A carbon propeller sits on a drone motor and is held from above by two M3 button-head screws. Something must spread their pressure over the hub.

- Propeller hub: 22 mm across, 6 mm high.
- Screws: 12 mm apart, either side of the axis, with heads 5.7 mm across.
- The motor's centring pilot, 3.95 mm in diameter, stands 1.5 mm above the hub.
- Thrust of 35 N pulls the hub upward against this part; torque is 0.83 N m at 5,800 rpm.
- It must not upset the balance, and it works in open air.
- 240 a year.

Bare screw heads would bear on only 35 mm² of carbon laminate. A plain disc 20 mm across touches about 284 mm² and stays inside the 22 mm hub. It is too thin to press evenly on all of that: if the load spreads at 45° through its 1.5 mm, each head presses on a circle 8.7 mm across. Less the holes, that is about 100 mm² for the two, three times as much as bare heads.

It is laser cut from 1.5 mm 6061-T6 and anodised for the weather. The thickness brings its top level with the end of the pilot, so only the screw heads stand above it. The 4.2 mm centre hole clears the pilot, and two 3.2 mm holes pass the screws. Their heads end 1.2 mm inside the rim.

The disc is the same about its axis every half turn, so it adds no imbalance of its own and can go on either way up.

The model, in build123d:

```python
"""Propeller washer."""

from build123d import *

ON = (Align.CENTER, Align.CENTER, Align.MIN)
CUT = Mode.SUBTRACT
PIN_HOLE = 3.2
PROP_HOLES = [(0, -6), (0, 6)]
WASHER_D = 20
WASHER_T = 1.5


def through_holes(spots, d, start=-100, depth=200):
    with Locations(*[(x, y, start) for x, y in spots]):
        Cylinder(d / 2, depth, align=ON, mode=CUT)


def tube(d, bore, length):
    with BuildPart() as body:
        with BuildSketch():
            Circle(d / 2)
            Circle(bore / 2, mode=CUT)
        extrude(amount=length)
    return body.part


with BuildPart() as washer:
    add(tube(WASHER_D, 4.2, WASHER_T))
    through_holes(PROP_HOLES, PIN_HOLE)

result = washer.part
```
